This part crowns a field robot's mast and carries a signal lamp and a tilting camera. The mast is a 20 mm square aluminium profile with 5 mm slots for M4 nuts; measure from its axis and its top end. The lamp, 36 mm across and 58 high, stands upright with its axis 33 mm to the right and 4 mm to the rear, its base 54 mm below the top; it has two M3 threads 20 mm apart, fore and aft, and a lead from its middle. The camera's cradle turns about a crosswise axis 25 mm behind and 20 mm above. Its ear lies against the centre plane from the right and holds an M4 thread; one screw must clamp the tilt. The cradle's tail needs a stop face 15 mm behind the mast's axis, and meets it right of the centre plane, 1 mm above the mast's end. Camera and cradle weigh 0.1 kg, the camera's middle is 25 mm from the axis that it tilts about, knocks reach 5 g, and one is made a year.

Lamp seat, mast socket and camera ear point three ways, so I make them one piece in sintered PA12, which needs no mould and no joints between them.

The socket has walls of about 5 mm round the mast and a 4 mm roof that rests on its end and sets the height. The front wall lies on the profile; the other sides have 0.15 to 0.3 mm of play for the print's scatter. An M4 screw from the front and a thumb screw from the rear, 14 mm apart in height, go into slot nuts.

The camera's ear is 7 mm thick and ends at the centre plane, so one M4 screw squeezes it flat against the cradle's ear. At 5 g the camera asks only about 0.12 N m of that grip. The socket's rear wall is the tail's stop.

The lamp stands on a 5 mm floor beside the mast, with an 8 mm hole for its lead and two screw holes from below.

The model, in FreeCAD:

```python
"""Mast head, in the robot's axes: +X is the front, +Y the left. The mast's axis is at x = 131, y = 0, and its top end at z = 722."""

import FreeCAD as App
import Part
from FreeCAD import Vector

CLEAR = {2.5: 2.9, 3: 3.4, 4: 4.5, 5: 5.5, 6: 6.6}
MAST_X = 131
MAST = 20
MAST_TOP = 722
CLAMP_T = 5  # walls that are screwed to the mast
HEAD_Z, HEAD_SCREW_Z, KNOB_Z = 672, 692, 706
LAMP_AT = (127, -33, 668)
LAMP_D = 36
CAMERA_Z = 747
CAMERA_TILT = 33
PIVOT = (-18, 0, -18)
PIVOT_R = 7
PIVOT_EARS = (10, 7)
X, Y, Z = Vector(1, 0, 0), Vector(0, 1, 0), Vector(0, 0, 1)


def block(x, y, z, radius=0):
    box = Part.makeBox(x[1] - x[0], y[1] - y[0], z[1] - z[0], Vector(x[0], y[0], z[0]))
    if radius:
        upright = [e for e in box.Edges if e.BoundBox.ZLength > (z[1] - z[0]) / 2]
        box = box.makeFillet(radius, upright)
    return box


def cylinder(at, along, d, length):
    return Part.makeCylinder(d / 2, length, at, along)


def slot(a, b, width, depth):
    """A slot with round ends about a and b, extruded by the vector depth."""
    along = (b - a).normalize() * (width / 2)
    side = (b - a).cross(depth).normalize() * (width / 2)
    edges = [
        Part.Arc(a + side, a - along, a - side).toShape(),
        Part.LineSegment(a - side, b - side).toShape(),
        Part.Arc(b - side, b + along, b + side).toShape(),
        Part.LineSegment(b + side, a + side).toShape(),
    ]
    return Part.Face(Part.Wire(edges)).extrude(depth)


MAST_FRONT, MAST_REAR, MAST_SOCKET = MAST_X + MAST / 2, MAST_X - MAST / 2, MAST / 2 + 0.15


def round_mast(low, high):
    return block((MAST_REAR - CLAMP_T, MAST_FRONT + CLAMP_T), (-MAST / 2 - CLAMP_T, MAST / 2 + CLAMP_T), (low, high), 2)


def mast_socket(low, high):
    """The front wall lies on the mast; the others have play."""
    return block((MAST_REAR - 0.3, MAST_FRONT), (-MAST_SOCKET, MAST_SOCKET), (low, high))


CAMERA_PLACE = App.Placement(Vector(MAST_X, 0, CAMERA_Z), App.Rotation(Y, CAMERA_TILT))
LAMP_SCREWS = [(LAMP_AT[0] + s * 10, LAMP_AT[1]) for s in (-1, 1)]
PIVOT_AT = CAMERA_PLACE.multVec(Vector(*PIVOT))

x, y, z = LAMP_AT
head = round_mast(HEAD_Z, MAST_TOP + 4).multiFuse([
    block((MAST_FRONT, MAST_FRONT + 14), (-11, 11), (HEAD_Z + 4, KNOB_Z + 8), 3),
    cylinder(Vector(MAST_REAR, 0, KNOB_Z), -X, 14, 15),
    slot(PIVOT_AT, Vector(MAST_REAR, 0, MAST_TOP - 3), 2 * PIVOT_R, Y * PIVOT_EARS[1]),  # ear for the camera's cradle
    slot(Vector(x, y, z - 5), Vector(x, y + 2, z - 5), LAMP_D + 1, Z * 5),
    block((MAST_REAR - CLAMP_T, MAST_FRONT), (y + 6, -MAST / 2), (z - 5, z)),
    block((MAST_REAR - CLAMP_T + 2, MAST_FRONT), (-MAST / 2 - CLAMP_T + 0.5, -MAST / 2), (z, HEAD_Z)),
]).removeSplitter()

cuts = [
    cylinder(PIVOT_AT, Y, CLEAR[4] - 0.2, PIVOT_EARS[1]),
    mast_socket(z - 5, MAST_TOP),
    cylinder(Vector(MAST_FRONT, 0, HEAD_SCREW_Z), X, CLEAR[4], 20),
    cylinder(Vector(MAST_FRONT + CLAMP_T, 0, HEAD_SCREW_Z), X, 8.5, 20),
    cylinder(Vector(MAST_REAR, 0, KNOB_Z), -X, CLEAR[4], 20),
    cylinder(Vector(x, y, z), -Z, 8, 5),
]
for at in LAMP_SCREWS:
    cuts.append(cylinder(Vector(*at, z), -Z, CLEAR[3] + 0.2, 5))
for tool in cuts:
    head = head.cut(tool)

result = head.removeSplitter()
Part.show(result)
```
